This piece is both the mounting shank and the air cylinder of a small gripper. Measure from its rear face, z forward.

At the rear it takes an M5 push-in fitting on the axis, and an extension tube, 20 mm outside with an M17 x 1 inside thread, that seats on the shank's end. A split clamp holds the shank at 20 mm and needs 25 mm of length.

Inside runs a piston for a 16 mm bore, 7.7 mm long, with a flat rear face around a 4 mm hex socket, 4.7 mm wide at its mouth. Its seal lips measure 16.4 mm when free. It needs 13 mm of travel, and about 10 N to start it. At the front a head screws in with M17 x 0.5; its spigot is 11 mm long, threaded over the first 6.4 mm, with a 15.95 mm pilot at the end.

Loads: air at 0.3 to 0.7 MPa, and 250 N sideways 72 mm ahead of the front face. Overall length at most 46 mm. We build 1,000 a year.

With 16 mm inside and 20 mm outside, the wall is 2 mm, and 1.5 mm at the front thread. Pressure hardly matters: 0.7 x 16 / 4 = 3 MPa. The side load is worst at the stub's 15.5 mm neck, in an extension tube: 250 x 107 / 362 mm³ = 74 MPa, which 6061-T6 carries easily.

I turn it from bar, with shank, bore and front thread in one chucking so that they run true, and anodise it for wear. The rear is closed, so pressure meets no joint but the air fitting.

The floor at z = 9.3 is the piston's rear stop. A dish 10 mm wide and 0.5 mm deep lets air under the resting piston. Without it, 0.3 MPa on the socket's 4.7 mm mouth alone could push with only 5 N.

The front thread's crests are opened to 16.55 mm, so the seal's lips pass them untouched, and a 15° cone then leads them into the bore. A relief behind the stub's thread lets the tube seat on the shank.

The part in build123d (millimetres):

```python
"""Barrel."""

from math import radians, tan
from build123d import *

BREAK = 0.3  # chamfer of edges and lead-ins
SHANK_D, SHANK_L = 20, 33.5  # fits the 20 mm split clamps of end-of-arm tooling
STUB_D = 17
STUB_L = 7.5
STUB_CHAMFER, STUB_NECK_D, STUB_NECK_L = 0.7, 15.5, 2  # the relief lets a tube seat on the end of the shank
PORT_D, PORT_PITCH, PORT_L = 5, 0.8, 6  # M5 port for a push-in fitting, ISO 16030
BORE_D, FLOOR_Z = 16, 9.3  # cylinder, H8; its floor is the piston's rear stop
DISH_D, DISH_L = 10, 0.5  # lets the air under the resting piston
JOINT_D = 17
JOINT_L = 7.5
CORE_D, RUNOUT_L = 16.55, 0.5  # the front thread's crests are wider than the seal's free lips, which pass them clear
MOUTH_D, MOUTH_LEAD, SEAL_LEAD = 17.3, 30, 15  # lead-ins of the thread and of the bore, degrees
BARREL_L = STUB_L + SHANK_L
JOINT_Z = BARREL_L - JOINT_L
CORE_Z = JOINT_Z - RUNOUT_L
BORE_END = CORE_Z - (CORE_D - BORE_D) / 2 / tan(radians(SEAL_LEAD))

neck_z, port_core = STUB_L - STUB_NECK_L, PORT_D - PORT_PITCH
mouth_z = BARREL_L - (MOUTH_D - JOINT_D) / 2 / tan(radians(MOUTH_LEAD))
with BuildPart() as barrel:
    with BuildSketch(Plane.XZ):
        Polygon((0, 0), (STUB_D / 2 - STUB_CHAMFER, 0), (STUB_D / 2, STUB_CHAMFER), (STUB_D / 2, neck_z),
                (STUB_NECK_D / 2, neck_z), (STUB_NECK_D / 2, STUB_L), (SHANK_D / 2 - BREAK, STUB_L), (SHANK_D / 2, STUB_L + BREAK),
                (SHANK_D / 2, BARREL_L - BREAK / 2), (SHANK_D / 2 - BREAK / 2, BARREL_L), (0, BARREL_L), align=None)
    revolve(axis=Axis.Z)
    # Air port, dish, cylinder, the seal's lead-in, and the thread for the head
    with BuildSketch(Plane.XZ):
        Polygon((0, 0), (PORT_D / 2 + BREAK, 0), (PORT_D / 2, BREAK), (PORT_D / 2, PORT_L), (port_core / 2, PORT_L),
                (port_core / 2, FLOOR_Z - DISH_L), (DISH_D / 2, FLOOR_Z - DISH_L), (DISH_D / 2, FLOOR_Z), (BORE_D / 2, FLOOR_Z),
                (BORE_D / 2, BORE_END), (CORE_D / 2, CORE_Z), (CORE_D / 2, JOINT_Z), (JOINT_D / 2, JOINT_Z),
                (JOINT_D / 2, mouth_z), (MOUTH_D / 2, BARREL_L), (0, BARREL_L), align=None)
    revolve(axis=Axis.Z, mode=Mode.SUBTRACT)

result = barrel.part
```
